In a crawler's camera lift, a pair of these links runs beside the driven arm and keeps the camera carrier level through 97 degrees of travel. From the lower pivot, the upper pivot lies 180 mm away along the link, and a pin that ties the two links together lies at 147 mm along and 8 mm to the side. All three pins turn with the links. Their ends are 8 mm in diameter and 5.8 mm long, each with an M4 screw and a 12 mm washer. Holding up the camera puts about 150 N on the pair, and the links are hosed down after work in sewage. Yearly need: 400.

What matters here is equal length: if the two links differ, the pins bind, and if they differ from the arm, the camera tilts as it rises. The outline is therefore laser cut from 6 mm plate, but the three 8 mm holes are drilled and reamed in a jig that gives every link the same 180 mm.

Six millimetres is 0.2 more than the pin's end, so the washer clamps the link against the pin's shoulder and the two move as one. The link is 15 mm wide, which leaves 3.5 mm of metal on each side of a hole. With 75 N in each link that section sees 75 / (7 × 6) = 1.8 MPa. At the tie pin the edge swells out to one side, so that this hole has the same 3.5 mm round it. I use 6061, anodised against the sewage.

The part in build123d (millimetres):

```python
"""Guide link."""

import math
from collections import namedtuple
from build123d import *

DRILL_POINT = 140
ARM_L = 180
LINK_T = 6
LINK_R = 7.5
TIE_AT = (147, 8)
PIN_END_D = 8
X, Y, Z = Vector(1, 0, 0), Vector(0, 1, 0), Vector(0, 0, 1)
Bow = namedtuple("Bow", "x y radius")  # an arc to this point; a positive radius turns left
Bore = namedtuple("Bore", "kind at way d depth through pitch mouth sink")


def belt(*wheels):
    """The run of a belt round circles (x, y, radius), anticlockwise; a negative radius lies outside it."""
    spans = []
    for (x0, y0, r0), (x1, y1, r1) in zip(wheels, wheels[1:] + wheels[:1]):
        out = math.atan2(y1 - y0, x1 - x0) - math.acos((r0 - r1) / math.hypot(x1 - x0, y1 - y0))
        spans.append([(x + r * math.cos(out), y + r * math.sin(out)) for x, y, r in ((x0, y0, r0), (x1, y1, r1))])
    run = []
    for wheel, arriving, leaving in zip(wheels, spans[-1:] + spans, spans):
        run += [arriving[1], Bow(*leaving[0], wheel[2])] if wheel[2] else [wheel[:2]]
    return run


def region(run, plane=Plane.XY):
    """The face inside a run, on a plane."""
    edges = []
    for a, b in zip(run, run[1:] + run[:1]):
        p, q = Vector(a[:2]), Vector(b[:2])
        if (q - p).length < 1e-6:
            continue
        if isinstance(b, Bow):
            sag = abs(b.radius) - math.sqrt(max(b.radius**2 - (q - p).length ** 2 / 4, 0))
            edges.append(Edge.make_three_point_arc(p, (p + q) / 2 + (q - p).normalized().cross(Z) * math.copysign(sag, b.radius), q))
        else:
            edges.append(Edge.make_line(p, q))
    face = Face(Wire(edges))
    return plane * (face if face.normal_at().Z > 0 else -face)


def prism(run, axis, start, end, mode=Mode.ADD):
    """Extrudes a run along an axis. Its coordinates are (y, z) along X, (x, z) along Y and (x, y) along Z."""
    plane, way = {"X": (Plane.YZ.offset(start), X), "Y": (Plane.XZ.offset(-start), Y), "Z": (Plane.XY.offset(start), Z)}[axis]
    extrude(region(run, plane), amount=abs(end - start), dir=way * math.copysign(1, end - start), mode=mode)


def seat(at, way, d, depth, through=False, lead=0.3):
    """An H7 bore with a lead-in."""
    return Bore("seat", Vector(at), way, d, depth, through, 0, d + 2 * lead if lead else 0, 0)


def point_length(d):
    return d / 2 / math.tan(math.radians(DRILL_POINT / 2))


def pilot_size(hole):
    return hole.d - (0.2 if hole.kind == "seat" else hole.pitch)


def pilot_depth(hole):
    return hole.depth + (0 if hole.through else 0.8 if hole.kind == "seat" else 1.6 * hole.pitch)


def drill(holes):
    """Cuts a list of holes into the piece being built."""
    tools = []
    for hole in holes:
        r, core = hole.d / 2, pilot_size(hole) / 2
        run = [(0, 0), (r, 0)]
        if hole.sink:
            run = [(0, 0), (hole.mouth / 2, 0), (hole.mouth / 2, hole.sink), (r, hole.sink)]
        elif hole.mouth:
            run = [(0, 0), (hole.mouth / 2, 0), (r, hole.mouth / 2 - r)]
        run.append((r, hole.depth))
        if hole.through or hole.kind in ("mill", "flat") or hole.kind == "seat" and hole.d >= 8:
            run.append((0, hole.depth))
        else:
            run += [(core, hole.depth), (core, pilot_depth(hole)), (0, pilot_depth(hole) + point_length(2 * core))]
        tools.append(Plane(hole.at, z_dir=hole.way) * Solid.revolve(region(run, Plane.XZ), 360, Axis.Z))
    if tools:
        add(tools, mode=Mode.SUBTRACT)


LINK_PINS = [(0, 0), (ARM_L, 0), TIE_AT]
LINK_HOLES = [seat((x, y, LINK_T), -Z, PIN_END_D, LINK_T, True, lead=0) for x, y in LINK_PINS]
LINK_OUTLINE = belt((0, 0, LINK_R), (ARM_L, 0, LINK_R), (TIE_AT[0] + 17, LINK_R + 8, -8), (*TIE_AT, LINK_R), (TIE_AT[0] - 17, LINK_R + 8, -8))
holes = LINK_HOLES

with BuildPart() as link:
    prism(LINK_OUTLINE, "Z", 0, LINK_T)
    drill(holes)

result = link.part
```
